An encoder on a motor's tail must be turned by a few degrees to set its reference mark, then locked from outside with a hand key. Design the flange that carries it. Zero is the face it stands on, plus toward the tail.

- Below: a fixed neck, 51.96 across and 6.9 high, undercut by a 20° cone between +1.6 and +6. An O-ring of 1.5 mm cord, 43 across inside, lies in its end face, in a groove 1.1 deep.
- Encoder: body 50 across, face at +14, pilot 20 across and 3 long, M3 threads 6 deep on a 32 circle at 30°, 150° and 270°. Its screws go in from below. Its shaft, 8 across, reaches down to -6, into a coupling 25 across that ends at +2.
- Cap: rim 90 across, standing at +7; bore 58, 8 deep, to be sealed. M4 screws on a 77 circle at 37.5°, 157.5° and 277.5°.

Coolant spray outside. The load is the encoder's 140 g and handling. 2,000 a year.

Two round fits on one axis, the neck's and the pilot's, decide how well the encoder runs, and a third centres and seals the cap, so the flange is turned from 6061-T6 bar.

From below, a 52 mm bore, 7 deep, drops over the neck. Its floor stops 0.1 mm above the neck's end and squeezes the O-ring from 1.5 to 1.2 mm. Three radial M4 threads, 120° apart at half the rim's height, take set screws that press on the undercut and pull the flange down. The thread covers only the inner 10 mm or so; outside it a 4.5 mm hole lets the key in.

The rim is 90 across, like the cap's, and 7 thick, and has the cap's M4 threads right through it. Above it a spigot for the 58 mm bore, 7 high, has an O-ring groove.

The encoder's pilot sits in a 20 mm bore. Its M3 heads sink 3.5 mm into the web from below, clear of the neck, and leave 3.5 mm of metal under them.

CAD program (build123d, mm):

```python
"""Encoder flange. Turns on the fixed neck to set the encoder's reference mark."""

import math
from build123d import *

SLIP, WIDE_SLIP = 0.04, 0.12  # clearance of a spigot, off its diameter: up to 100 across, and above
LEAD_IN = 0.5
CLEAR = {4: 4.5, 3: 3.4, 5: 5.5, 6: 6.6, 8: 9}
COUNTERBORE = {3: (6.5, 3.5), 5: (9.5, 5.5), 8: (15, 8.5)}
GLAND_DEEP = 1.6
GLAND_WIDE = 2.8
NECK_D = 52
RIM_D = 90
ENCODER_FLANGE_T = 7
RIM_EDGE = 0.4
SET_ANGLES = (90, 210, 330)
SET_THREAD_R = 36
CAP_SEAT_D, CAP_SEAT_L = 58, 7
CAP_SCREW_R, CAP_SCREW_ANGLES = 38.5, (15, 135, 255)
CAP_LEAN = 22.5
ENCODER_PILOT = 20
ENCODER_SCREW_R, ENCODER_ANGLES = 16, (30, 150, 270)
UP = (Align.CENTER, Align.CENTER, Align.MIN)
DOWN = (Align.CENTER, Align.CENTER, Align.MAX)


def polar(r, angles):
    return [(r * math.cos(math.radians(a)), r * math.sin(math.radians(a))) for a in angles]


def radial(angle, r, z):
    """The plane that faces outward at this angle and radius, with its x along the axis."""
    (x, y), = polar(1, [angle])
    return Plane((r * x, r * y, z), x_dir=(0, 0, 1), z_dir=(x, y, 0))


def outline(*points, plane=Plane.XZ):
    """A closed sketch through points; a third number rounds that corner."""
    with BuildSketch(plane) as sketch:
        Polygon(*[p[:2] for p in points], align=None)
        for p in points:
            if len(p) > 2:
                fillet(sketch.vertices().sort_by_distance((p[0], p[1], 0))[0], p[2])
    return sketch.sketch


def spigot(d, root, end):
    """From the shoulder to the end of a spigot: its O-ring groove and its lead-in."""
    r, way, middle = (d - (SLIP if d <= 100 else WIDE_SLIP)) / 2, math.copysign(1, end - root), (root + end) / 2
    near, far, floor = middle - way * GLAND_WIDE / 2, middle + way * GLAND_WIDE / 2, d / 2 - GLAND_DEEP
    return [(r, root), (r, near), (floor, near), (floor, far), (r, far), (r, end - way * LEAD_IN), (r - LEAD_IN, end)]


def seat(d, mouth, floor, lead=LEAD_IN):
    """From the mouth to the floor of a bore, with its lead-in."""
    return [(d / 2 + lead, mouth), (d / 2, mouth + math.copysign(lead, floor - mouth)), (d / 2, floor)]


t, end = ENCODER_FLANGE_T, ENCODER_FLANGE_T + CAP_SEAT_L
with BuildPart() as flange:
    revolve(outline((RIM_D / 2 - RIM_EDGE, 0), (RIM_D / 2, RIM_EDGE), (RIM_D / 2, t - RIM_EDGE), (RIM_D / 2 - RIM_EDGE, t), *spigot(CAP_SEAT_D, t, end), *seat(ENCODER_PILOT, end, t),
                    *seat(NECK_D, 0, t)[::-1]), Axis.Z)
    with Locations(*polar(CAP_SCREW_R, [a + CAP_LEAN for a in CAP_SCREW_ANGLES])):
        Hole(4 / 2)
    with Locations(*[Location((x, y, t), (180, 0, 0)) for x, y in polar(ENCODER_SCREW_R, ENCODER_ANGLES)]):
        CounterBoreHole(CLEAR[3] / 2, COUNTERBORE[3][0] / 2, COUNTERBORE[3][1])
    with Locations(*[radial(a, SET_THREAD_R, t / 2) for a in SET_ANGLES]):
        Cylinder(CLEAR[4] / 2, RIM_D / 2, align=UP, mode=Mode.SUBTRACT)
        Cylinder(4 / 2, SET_THREAD_R - NECK_D / 2 + 1, align=DOWN, mode=Mode.SUBTRACT)

result = flange.part
```
